A sampling boat draws lake water through four separate steel tubes. Each needs an end piece that keeps grit and weed out of the line, so 400 a year.

The datum is the tube's open end, measured outward along its axis. The tube is 6 mm outside and 4 mm inside, and the last 8 mm are free for fixing. The narrowest passage after it is also 4 mm. The next tube runs parallel at 11 mm between centres, with the same end piece on it.

Water should enter within 25 mm beyond the tube's end, to keep the sampling depth. The flow is 0.74 L/min and must not be throttled here. The end may knock against stones: allow 9 N sideways. It must not taint samples, and the crew cleans it with a brush.

Grit that enters must also pass the 4 mm line, so I drill 2.5 mm holes. Twelve of them, in three rings of four, give 59 mm² against 12.6 mm² in the tube. The flow is then slow at each hole, and most can clog before the line is throttled.

The body is turned from 316 stainless bar, which does not taint the samples, and cross-drilled. It is 10 mm in diameter, which leaves 1 mm to its neighbour, and 36 mm long.

A 6.1 mm bore slips 8 mm over the tube and is bonded there. It goes on to 30 mm depth, so the hole rings, 6, 12 and 18 mm beyond the tube's end, open into a free chamber.

The outer end stays solid for 6 mm and takes the knocks. The edges are chamfered 1 mm so that weed slides off.

The model, in CadQuery:

```python
"""Strainer. z runs outward from its open end; the tube's end, the brief's datum, lies at z = 8."""

import cadquery as cq

INTAKE_D = 6
STRAINER_L = 36
STRAINER_D = 10
STRAINER_BORE = INTAKE_D + 0.1
STRAINER_DEPTH = 30
STRAINER_HOLE = 2.5
STRAINER_HOLES = (14, 20, 26)

strainer = (
    cq.Workplane("XY")
    .circle(STRAINER_D / 2)
    .extrude(STRAINER_L)
    .edges("%CIRCLE")
    .chamfer(1)
)
strainer = strainer.cut(cq.Workplane("XY").circle(STRAINER_BORE / 2).extrude(STRAINER_DEPTH))
for plane in ("YZ", "XZ"):
    holes = (
        cq.Workplane(plane)
        .pushPoints([(0, z) for z in STRAINER_HOLES])
        .circle(STRAINER_HOLE / 2)
        .extrude(STRAINER_D, both=True)
    )
    strainer = strainer.cut(holes)

result = strainer
```
